Where the tube of a robot's upper arm meets a cast joint housing, two screws and a seam lie open to splashes. They need a cover.

1. The tube is 64 × 58 mm outside, with 22 mm corner radii. Datum: its end, which butts against the casting. The tube is glued over a spigot of the casting.
2. The casting is 1.2 mm larger than the tube all round, so there is a step at the datum. The cover may stand up to 1 mm above the casting.
3. One countersunk screw sits in the middle of each of the two faces that are 64 mm apart, 7 mm from the datum. The heads are flush and 6.7 mm across.
4. The tube is 164 mm long and free beyond the cover, which can be pushed along it to reach the screws.
5. Drinks are open below: no loose clips, and it must wipe clean.
6. 400 a year.

The cover is a moulded EPDM loop with the tube's own section, so it lies flat on all sides. A round ring would bridge the flats and lift there.

Its opening is 62.8 × 56.8 mm with 21.4 mm corners, about 2% smaller than the tube. The tension holds it, yet it can still be pushed along the tube by hand. It presses only round the corners: over the flats, where the screws sit, the band lies close but without pressure. There it keeps splashes off but doesn't seal, so the glue must shut the seam, and the screws must go in with a sealing thread locker.

At 14 mm wide it is centred on the screws and covers their heads with 3.6 mm to spare on each side. One edge lies against the casting's step and hides the seam.

The outside is moulded at 66.4 × 60.4 mm, the size of the casting. Stretched on, the wall is still about 1.76 mm thick over a step of 1.2 mm, so the band stands some 0.56 mm proud. The rounded section has no sharp corner where a stretched loop would tear.

The model, in build123d:

```python
"""Upper arm band."""

from build123d import *

CUT = Mode.SUBTRACT
UPPER_TUBE = (64, 58, 22)
TUBE_BAND = 14
TUBE_BAND_T = 1.2
BAND_STRETCH = 0.02


def outline(points):
    """A sketch through (u, v) corners; a third number rounds that corner."""
    with BuildSketch() as sketch:
        with BuildLine():
            Polyline(*[p[:2] for p in points], close=True)
        make_face()
        for corner in points:
            if len(corner) > 2 and corner[2]:
                fillet(sketch.vertices().sort_by_distance(corner[:2])[0], corner[2])
    return sketch.sketch


def oblong(u0, u1, v0, v1, radius=0):
    return [(u0, v0, radius), (u1, v0, radius), (u1, v1, radius), (u0, v1, radius)]


def plan(z=0):
    """Sketch in x, y; thickness goes up."""
    return Plane.XY.offset(z)


def slab(plane, points, thickness, mode=Mode.ADD):
    extrude(plane * outline(points), thickness, dir=plane.z_dir, mode=mode)


def tube_section(section, grow=0):
    across, along, radius = section
    return oblong(-across / 2 - grow, across / 2 + grow, -along / 2 - grow, along / 2 + grow, radius + grow)


section = UPPER_TUBE

with BuildPart() as band:
    slab(plan(), tube_section(section, TUBE_BAND_T), TUBE_BAND)
    slab(plan(), tube_section(section, -BAND_STRETCH * section[1] / 2), TUBE_BAND, CUT)

result = band.part
```
